The last intermediate gear of a hobby servo drives the output wheel and carries the highest tooth force in the train. It turns on a fixed 1.4 mm pin. Heights are from the gear deck.

- Free length on the pin: 3.1, where another gear ends, to 8.7, at the roof boss
- Driven by a 12-tooth pinion, module 0.25, 20°, shift +0.4, at 7.0 mm centres, height 6.0 to 8.6; ratio 3.67:1
- Below that pinion, on its axis, is a round body 6.5 mm across
- Drives a 31-tooth wheel, module 0.4, 20°, shift -0.4, at 9.2 mm on the opposite side, height 3.1 to 6.1
- Above that wheel its shaft is 6.8 mm across
- Fitted last, from above, into both meshes
- 70.5 mN m in at stall; about 160 rpm; greased
- 30,000 a year

At stall the pinion delivers 70.5 x 3.67 x 0.9 = 233 mN m. At its 3 mm pitch radius that is 78 N, so this gear is hardened 42CrMo4, at 48 HRC.

The centres set the teeth: 44 of module 0.25 on the wheel, 15 of module 0.4 on the pinion. Both just fit their gaps. The wheel, 11.3 mm across, passes the 6.8 mm shaft with 0.15 mm to spare. The pinion, 7.12 mm across, passes the 6.5 mm body with 0.19 mm.

The wheel sits on top and is 2.2 mm thick. The pinion hangs below it and overlaps nearly the whole face of the output wheel. Since it goes in pinion first, those teeth and the bore are chamfered at the lower end.

Wheel and pinion are metal-injection moulded as one piece, because a hob would run into the wheel. The 1.41 mm bore is reamed and guides the gear over almost all of its 5.4 mm length.

CAD program (build123d, mm):

```python
"""Third gear, drawn upside down: z = 0 is the wheel's upper face, 8.6 above the deck, and Z runs down toward the deck. It goes on its pin with the pinion first."""

import math
from collections import namedtuple
from build123d import *

LEAD_IN = 0.3
PIN_SLIP = 0.01
BOSS_DRAFT = 1
Teeth = namedtuple("Teeth", "module count shift backlash angle", defaults=(0, 20))
SHIFT, DEDENDUM, ROOT_R = 0.4, 1.3, 0.4  # in modules
SLOW_BACKLASH = 0.025
WHEEL_3 = Teeth(0.25, 44, -SHIFT, SLOW_BACKLASH / 2)
PINION_3 = Teeth(0.4, 15, SHIFT, SLOW_BACKLASH / 2)
PIN_D = 1.4
PIN_BORE = PIN_D + PIN_SLIP  # in the roof and the gears, whose bores are too small to grind and are reamed before a vacuum hardening
PINION_3_Z, WHEEL_3_Z, WHEEL_3_T = 19.8, 23, 2.2  # both heights are above the servo's base, which lies 16.6 below the deck
TRAIN_TOP = WHEEL_3_Z + WHEEL_3_T
GEAR_3_L = TRAIN_TOP - PINION_3_Z


def tan(degrees):
    return math.tan(math.radians(degrees))


def polar(radius, angle):
    return radius * math.cos(angle), radius * math.sin(angle)


def tip_d(teeth):
    return teeth.module * (teeth.count + 2 + 2 * teeth.shift)


def root_d(teeth):
    return teeth.module * (teeth.count - 2 * DEDENDUM + 2 * teeth.shift)


def half_tooth(teeth, radius):
    """Half the angle that an involute tooth covers at this radius."""
    pressure, pitch_r = math.radians(teeth.angle), teeth.module * teeth.count / 2
    thickness = teeth.module * (math.pi / 2 + 2 * teeth.shift * math.tan(pressure)) - teeth.backlash
    roll = math.acos(min(1, pitch_r * math.cos(pressure) / radius))
    return thickness / (2 * pitch_r) + math.tan(pressure) - pressure - math.tan(roll) + roll


def gear_outline(teeth):
    """An involute gear with round roots, and a tooth on +X."""
    root, tip, step = root_d(teeth) / 2, tip_d(teeth) / 2, 2 * math.pi / teeth.count
    foot = max(root + ROOT_R * teeth.module, teeth.module * teeth.count / 2 * math.cos(math.radians(teeth.angle)))
    flank = [(r, half_tooth(teeth, r)) for r in (foot, (foot + tip) / 2, tip)]
    arcs = []
    for middle in (k * step for k in range(teeth.count)):
        rising = [polar(r, middle - half) for r, half in flank]
        falling = [polar(r, middle + half) for r, half in flank]
        arcs += [rising, (rising[-1], polar(tip, middle), falling[-1]), falling, (falling[0], polar(root, middle + step / 2), polar(foot, middle + step - flank[0][1]))]
    return Face(Wire([Edge.make_three_point_arc(*points) for points in arcs]))


def half_section(points):
    """A turned outline, given as (diameter, z)."""
    return Face(Wire.make_polygon([(d / 2, 0, z) for d, z in points]))


def post(diameter, root, tip, x=0, y=0, draft=BOSS_DRAFT):
    """A drafted round boss or core pin, of this diameter at its root."""
    plane = Plane((x, y, root), z_dir=(0, 0, 1 if tip > root else -1))
    return Solid.make_cone(diameter / 2, diameter / 2 - abs(tip - root) * tan(draft), abs(tip - root), plane)


def lead_in(diameter, z, way, x=0, y=0, size=LEAD_IN):
    """The chamfer at the mouth of a hole that runs from z along way."""
    return post(diameter + 2 * size, z, z + way * size, x, y, 45)


def tip_relief(diameter, z, way, size=LEAD_IN):
    """What a chamfer takes off the end at z of a shaft or pinion that runs from there along way."""
    with BuildPart() as ring:
        revolve(half_section([(diameter - 2 * size, z), (diameter + size, z + way * 1.5 * size), (diameter + size, z)]), Axis.Z)
    return ring.part


def compound_gear(wheel, width, pinion, length):
    """Wheel and pinion in one piece, standing on the wheel. The pinion's teeth are chamfered at their free end, which slides into the output wheel."""
    with BuildPart() as gear:
        extrude(gear_outline(wheel), amount=width, dir=(0, 0, 1))
        extrude(gear_outline(pinion), amount=length, dir=(0, 0, 1))
        add(tip_relief(tip_d(pinion), length, -1, pinion.module), mode=Mode.SUBTRACT)
        with Locations((0, 0, length)):
            Hole(PIN_BORE / 2)
    return gear.part


with BuildPart() as gear:
    add(compound_gear(WHEEL_3, WHEEL_3_T, PINION_3, GEAR_3_L))
    add(lead_in(PIN_BORE, GEAR_3_L, -1), mode=Mode.SUBTRACT)

result = gear.part
```
